Four of these uprights carry a bench cabinet with laboratory equipment on and in it, 114 kg in all. On an uneven bench one post may take half of that, 560 N. Measured from the centre of its lower end, a levelling foot's M10 stud enters 14 mm from below, and the worktop lies at 496 mm, with an M10 screw entering 13 mm. Horizontal rails, 45 mm square with an M10 thread in each end's centre, butt against two adjacent faces at heights 22.5 and 473.5 mm and must be tightened with the frame standing. Outer panels are held by M8 screws at 22.5, 257 and 473.5 mm. The room is damp at times; 240 posts are needed a year.

Panels, foot and worktop all need threads, so I start from slotted 45 x 45 mm aluminium profile rather than tube with welded nuts. It is sawn to 496 mm and anodised. The slots take M8 nuts at any height. The 8.5 mm core is tapped M10 directly at both ends.

Each rail is held by a button-head screw whose head sits behind the 4.5 mm slot lips. The 6 mm key reaches it through 7.5 mm holes drilled right across the post, in both directions, at 22.5 and 473.5 mm. Those holes begin 18.75 mm from the ends, so the end threads stop at 18 mm, which still exceeds the 14 mm the foot's stud needs.

Strength decides nothing: where the key holes cross, 560 N on about 710 mm² is 0.8 MPa.

The part in CadQuery (millimetres):

```python
"""Post."""

import cadquery as cq

FOOT_H, BASE = 39, 547  # underside and top of the cabinet
PROFILE, SLOT, LIP, SLOT_DEEP, CORE = 45, 10.2, 4.5, 13.5, 8.5  # 45 x 45 profile with slot 10
WORKTOP_T = 12
FRAME_TOP = BASE - WORKTOP_T
RAIL_Z = (FOOT_H + PROFILE / 2, FRAME_TOP - PROFILE / 2)
POST_L = FRAME_TOP - FOOT_H
POST_THREAD = 18
KEY_HOLE = 7.5


def profile_bar(length, thread):
    half = PROFILE / 2
    slot = [(SLOT / 2, half + 1), (SLOT / 2, half - LIP), (10, half - LIP), (10, 12.5), (5.5, half - SLOT_DEEP)]
    groove = cq.Workplane("XY").polyline([(-a, b) for a, b in slot] + slot[::-1]).close().extrude(length)
    hollows = cq.Workplane("XY").rarray(32.5, 32.5, 2, 2).rect(8, 8).extrude(length).edges("|Z").fillet(1)

    bar = cq.Workplane("XY").box(PROFILE, PROFILE, length, centered=(True, True, False)).edges("|Z").fillet(3)
    for angle in (0, 90, 180, 270):
        bar = bar.cut(groove.rotate((0, 0, 0), (0, 0, 1), angle))
    bar = bar.cut(hollows)
    bar = bar.cut(cq.Workplane("XY").circle(CORE / 2).extrude(length))
    for z in (0, length - thread):
        bar = bar.cut(cq.Workplane("XY", origin=(0, 0, z)).circle(10 / 2).extrude(thread))
    return bar


post = profile_bar(POST_L, POST_THREAD)
for z in RAIL_Z:  # the key reaches the rails' screws through these
    for plane in ("YZ", "XZ"):
        key_hole = cq.Workplane(plane, origin=(0, 0, z - FOOT_H)).circle(KEY_HOLE / 2).extrude(PROFILE / 2, both=True)
        post = post.cut(key_hole)

result = post
```
